Between the flange bolted onto a vacuum pump's inlet and the elbow above it, a straight piece must carry the gas with as little loss as possible.

Measured from the flange's seal face:
1. The flange has a socket 100.4 mm in bore, with its floor at 9 mm and its mouth at 17 mm.
2. A bought stainless elbow, 101.6 outside with a 3.05 wall, begins at 114 mm on the same axis.

Both joints are permanent and helium-tight. Outside is air at 1 bar, inside is high vacuum down to 1e-6 mbar with traces of silicone oil. The piece also carries the elbow. Make 200 a year.

The two neighbours have different diameters, so the tube has to suit both. Stock 304L tube of 100 x 2.5, at its nominal size, enters the flange's socket with 0.2 mm of play all round. Its 95 mm bore meets the elbow's 95.5 with a step of only 0.25 mm, so the gas sees an almost smooth wall and the butt weld has metal facing metal. The outside steps by 0.8 mm, which the weld bead covers.

From the socket's floor at 9 mm to the elbow at 114 mm the length is 105 mm. The piece is sawn square at both ends, and at its nominal diameter needs no further machining. But stock tube may be 0.5% oversize, 100.5 mm, and then it doesn't enter the 100.4 mm socket. So each tube is measured, and where it is over 100.2 mm, the last 10 mm at the flange's end are turned down to 100.

Thickness is no concern under vacuum. A long tube of this section collapses at about 2E/(1-ν²) x (2.5/100)³ = 6.6 MPa, some 66 times the air's pressure.

The part in CadQuery (millimetres):

```python
"""Elbow neck. z = 0 is its elbow end, 114 mm from the flange's seal face; z runs toward the flange."""

import cadquery as cq

ELBOW_T = 17
SOCKET = 8
ELBOW_D = 100
ELBOW_WALL = 2.5
NECK_END = 114

d = ELBOW_D
hole = ELBOW_D - 2 * ELBOW_WALL
length = NECK_END - ELBOW_T + SOCKET

result = cq.Workplane("XY").circle(d / 2).circle(hole / 2).extrude(length)
```
